A prosthetic hand plugs into a printed nylon socket by a metal shank. We need a piece between them, fixed for good in the nylon, so that a fitter can take the hand off again and again.

Measured from the socket's front end: the shank is 27 mm across and has a shoulder that rests at 0. Four M3 × 8 countersunk screws enter it radially, 6 mm back, at 90° to each other, with the tops of their heads 16.15 mm from the axis. The nylon neck is 41.8 mm across outside; its bore will be made to suit your part and can be up to 25 mm deep.

The hand can pull with 300 N, 35 mm off the axis. Keep the pressure on the nylon below 10 MPa. The yearly need is 300.

Screws seated in nylon would creep loose, so their heads bear on metal here. The sleeve is turned from 6061-T6 tube, then drilled radially in a jig and anodised.

The pull makes 300 N × 35 mm = 10.5 Nm. With 33 mm outside and 19.5 mm of length, the nylon sees 6 × 10,500 / (33 × 19.5²) = 5 MPa, half of what is allowed. It also keeps more than 4 mm of wall.

The bore has 0.05 mm of play on the shank, so the hand slides in without rocking, and a 0.6 mm lead-in. The 3 mm wall takes the full cone of an M3 head with about 1 mm of straight hole under it.

The sleeve is bonded in. Two grooves, 1.5 mm wide and 0.5 mm deep, lie behind the screws and key the glue against the pull.

The model, in build123d:

```python
"""Neck sleeve. z runs along the axis toward the hand; the socket's front end, the brief's 0, lies at z = -6.5."""

import math
from build123d import *

M3_CLEAR, M3_HEAD = 3.4, 6.72
RING_THREAD_END = -6.5
RING_SLEEVE_D = 27
NECK_SLEEVE_D = 33
NECK_SLEEVE_PLAY = 0.05
NECK_END = -26
NECK_GROOVES, NECK_GROOVE = (-20, -23.5), (1.5, 0.5)  # they key the glue; width and depth
WRIST_SCREW_Z, WRIST_SCREW_ANGLES, WRIST_SCREW_SUNK = -12.5, (45, 135, 225, 315), 0.35
TO_BACK = Rot(0, 90, 0)
WRIST_SCREWS = [Rot(0, 0, a) * Pos(NECK_SLEEVE_D / 2 - WRIST_SCREW_SUNK, 0, WRIST_SCREW_Z) * TO_BACK for a in WRIST_SCREW_ANGLES]


def belt(*wheels):
    """The face inside a belt that runs anticlockwise round wheels (x, y, radius); it passes inside those of negative radius."""
    runs = []
    for (x0, y0, r0), (x1, y1, r1) in zip(wheels, wheels[1:] + wheels[:1]):
        way = math.atan2(y1 - y0, x1 - x0) - math.asin((r1 - r0) / math.hypot(x1 - x0, y1 - y0))
        out = Vector(math.sin(way), -math.cos(way))
        runs.append((Vector(x0, y0) + out * r0, Vector(x1, y1) + out * r1))
    edges = []
    for (start, end), (onward, _), wheel in zip(runs, runs[1:] + runs[:1], wheels[1:] + wheels[:1]):
        edges.append(Edge.make_line(start, end))
        if wheel[2]:
            edges.append(Edge.make_tangent_arc(end, end - start, onward))
    return Face(Wire(edges))


def outline(*corners):
    """The face inside an anticlockwise polygon of corners (x, y) or (x, y, radius)."""
    wheels = []
    for a, b, c in zip(corners[-1:] + corners[:-1], corners, corners[1:] + corners[:1]):
        here, radius = Vector(*b[:2]), b[2] if len(b) > 2 else 0
        back, on = (Vector(*a[:2]) - here).normalized(), (Vector(*c[:2]) - here).normalized()
        centre = here + (back + on) * (radius / on.cross(back).length)
        wheels.append((centre.X, centre.Y, math.copysign(radius, on.cross(back).Z)))
    return belt(*wheels)


def lathed(*corners):
    """An anticlockwise outline of (radius, z) turned about z."""
    return Solid.revolve(Plane.XZ * outline(*corners), 360, Axis.Z)


def countersink(head, hole, depth):
    """A hole that goes down from z = 0 with a 90 degree mouth."""
    return lathed((0, -depth), (hole / 2, -depth), (hole / 2, (hole - head) / 2), (head / 2, 0), (head / 2, 3), (0, 3))


def neck_sleeve_bore():
    """Radius and z along the neck sleeve's bore, from its lead-in to its inner end."""
    r = (RING_SLEEVE_D + NECK_SLEEVE_PLAY) / 2
    return ((r + 0.6, RING_THREAD_END), (r, RING_THREAD_END - 0.6), (r, NECK_END))


r, (width, depth) = NECK_SLEEVE_D / 2, NECK_GROOVE
with BuildPart() as sleeve:
    add(lathed(*neck_sleeve_bore(), (r, NECK_END), (r, RING_THREAD_END)))
    for z in NECK_GROOVES:
        add(lathed((r - depth, z), (r, z), (r, z + width), (r - depth, z + width)), mode=Mode.SUBTRACT)
    with Locations(*(seat * Pos(0, 0, WRIST_SCREW_SUNK) for seat in WRIST_SCREWS)):
        add(countersink(M3_HEAD + 2 * WRIST_SCREW_SUNK, M3_CLEAR, 5), mode=Mode.SUBTRACT)

result = sleeve.part
```
